A reel of welding wire turns on a fixed, level axle inside a plastic case. Distances count from the steel bracket that carries the axle.

- Bracket: 6 mm thick. An M12 screw comes through it and reaches 14 mm into the axle.
- Case: its floor, 2.5 mm thick with a 25 mm hole, lies on the bracket and must be held but not crushed.
- Friction washer, 20 × 48 × 2 mm, against which the hub is pressed.
- Hub: plastic, 20 mm bore, from 20 to 112. At 112 a spring presses on it with 130 N through a washer.
- The spring sits on an M8 stud that enters the axle's end by 18 mm.
- Reel with wire: 15.7 kg, centred at 80.

One is needed per robot, 200 a year.

The axle is a cantilever, so I check its root first. The reel's 154 N acts 62 mm beyond the shoulder and bends the 19.8 mm shank at about 14 MPa, the end of the M12 hole counted in. Turned C45, zinc-plated, carries that easily.

A spigot of 24.4 mm diameter passes the case's hole and is 2.5 mm long, just the floor's thickness. The M12 screw therefore clamps steel on steel, and the plastic is only held. Behind it a 48 mm shoulder backs the friction washer over its full width and ends at 18, so that the washer brings the hub to 20.

The shank is 0.2 mm under the hub's bore and lets it turn freely. It stops at 110, 2 mm short of the hub's seat at 112, so the spring's washer presses on the hub and never on the axle. Both ends are tapped, M12 behind and M8 in front.

The part in CadQuery (millimetres):

```python
"""Spool axle."""

import cadquery as cq

LEAD_IN = 0.5
PITCH = {3: 0.5, 4: 0.7, 5: 0.8, 6: 1, 8: 1.25, 10: 1.5, 12: 1.75, 16: 2}
CASE_WALL = 2.5
REEL_AT = 30
AXLE_D, AXLE_SHOULDER, DRAG_WASHER, BRAKE_SEAT = 20, 48, 2, 112
SPOOL_HUB_FROM = REEL_AT - 10


def tap_drill(d):
    return round(d - PITCH[d] + 0.01, 1)


def tapped(body, face, d, depth):
    """Threads are drawn at their major diameter, with the core hole below them."""
    return (
        body.faces(face)
        .workplane(origin=(0, 0, 0))
        .cboreHole(tap_drill(d), d, depth, depth + 2 * PITCH[d])
    )


shoulder_end = SPOOL_HUB_FROM - DRAG_WASHER
axle_end = BRAKE_SEAT - 2

# a lead-in on each outside corner
boss = cq.Workplane("XY").circle(24.4 / 2).extrude(CASE_WALL).faces("<Z").edges().chamfer(LEAD_IN)
shoulder = (
    cq.Workplane("XY")
    .workplane(offset=CASE_WALL)
    .circle(AXLE_SHOULDER / 2)
    .extrude(shoulder_end - CASE_WALL)
    .edges("<Z or >Z")
    .chamfer(LEAD_IN)
)
axle = (
    cq.Workplane("XY")
    .workplane(offset=shoulder_end)
    .circle((AXLE_D - 0.2) / 2)
    .extrude(axle_end - shoulder_end)
    .faces(">Z")
    .edges()
    .chamfer(LEAD_IN)
)

piece = shoulder.union(boss).union(axle)
piece = tapped(piece, "<Z", 12, 18)
piece = tapped(piece, ">Z", 8, 21)

result = piece
```
